An oven door 378 mm high and 48 mm deep hangs on an 8 mm vertical pin, 330 mm long, and needs its half of the hinge. From the pin's axis, the door's flat side face lies 6.65 mm towards the door's middle, with five M4 screws 41 mm forward at 75 mm pitch about mid-height; the fixed half has knuckles 14 mm in diameter in the first, third and each further odd place of eleven 30 mm places, and the cabinet's edge is 33 mm outward and 7 mm back. The door must open at least 95° and come to rest on that edge, bear 100 N there at a handle 373 mm from the pin, and allow at least 1 mm of adjustment front to back either way to set its seal. Yearly need: 400.

The hard case is the open door pushed against its stop: 100 N × 373 mm = 37 N·m, bending the leaf from the cabinet's edge to its screws. Over 330 mm of length, less the five screw slots, 2.5 mm sheet has a modulus of 320 mm³ and sees 116 MPa. That suits 304 stainless, which yields at about 210 MPa cold and needs no paint on a rubbing joint.

Five knuckles fill the even places, each 29.6 mm long for 0.4 mm of play. They are curled through 270° to an 8.3 mm bore, so they turn freely on the pin. Bore radius and sheet together make up the 6.65 mm to the door. Between knuckles the flat begins 7.5 mm forward of the axis and 4.15 mm to its side, so its nearest corner is 8.6 mm from the axis and clears the fixed ones by 1.6 mm. The leaf meets the edge at about 110°.

The screw holes are slots of 4.5 × 7.5 mm, which let the door move about 1.7 mm either way on M4 screws. Blank and slots are laser-cut, then the knuckles are curled.

CAD program (CadQuery, mm):

```python
"""Door leaf."""

import math

import cadquery as cq

CLEAR_M4 = 4.5
HINGE_L, KNUCKLES, KNUCKLE_GAP, PIN_D, HINGE_SCREWS = 330, 11, 0.4, 8, [75 * i for i in range(-2, 3)]
FIXED_LEAF_T = 3
DOOR_LEAF_T, DOOR_LEAF_W, DOOR_LEAF_HOLE, DOOR_LEAF_R = 2.5, 51, 41, PIN_D / 2 + 0.15
PIN_Y = -PIN_D / 2 - FIXED_LEAF_T


def hinge_leaf(t, r, width, first_knuckle):
    """The pin lies along z; the leaf runs toward -x, and every second knuckle is curled through 270 degrees."""
    pitch, set_back = HINGE_L / KNUCKLES, 0.5 - PIN_Y
    leaf = cq.Workplane("XY").box(width - set_back, t, HINGE_L).translate((-(width + set_back) / 2, r + t / 2, 0))
    diagonal = math.sqrt(0.5)
    curl = (
        cq.Workplane("XY")
        .moveTo(-r, 0)
        .threePointArc((r * diagonal, -r * diagonal), (0, r))
        .lineTo(-set_back, r)
        .lineTo(-set_back, r + t)
        .lineTo(0, r + t)
        .threePointArc(((r + t) * diagonal, -(r + t) * diagonal), (-r - t, 0))
        .close()
        .extrude((pitch - KNUCKLE_GAP) / 2, both=True)
    )
    for n in range(first_knuckle, KNUCKLES, 2):
        leaf = leaf.union(curl.translate((0, 0, (n + 0.5) * pitch - HINGE_L / 2)))
    return leaf


screw_slots = (
    cq.Workplane("XZ")
    .pushPoints([(-DOOR_LEAF_HOLE, z) for z in HINGE_SCREWS])
    .slot2D(CLEAR_M4 + 3, CLEAR_M4)  # set the gasket's squeeze
    .extrude(-PIN_D)
)

result = hinge_leaf(DOOR_LEAF_T, DOOR_LEAF_R, DOOR_LEAF_W, 1).cut(screw_slots)
```
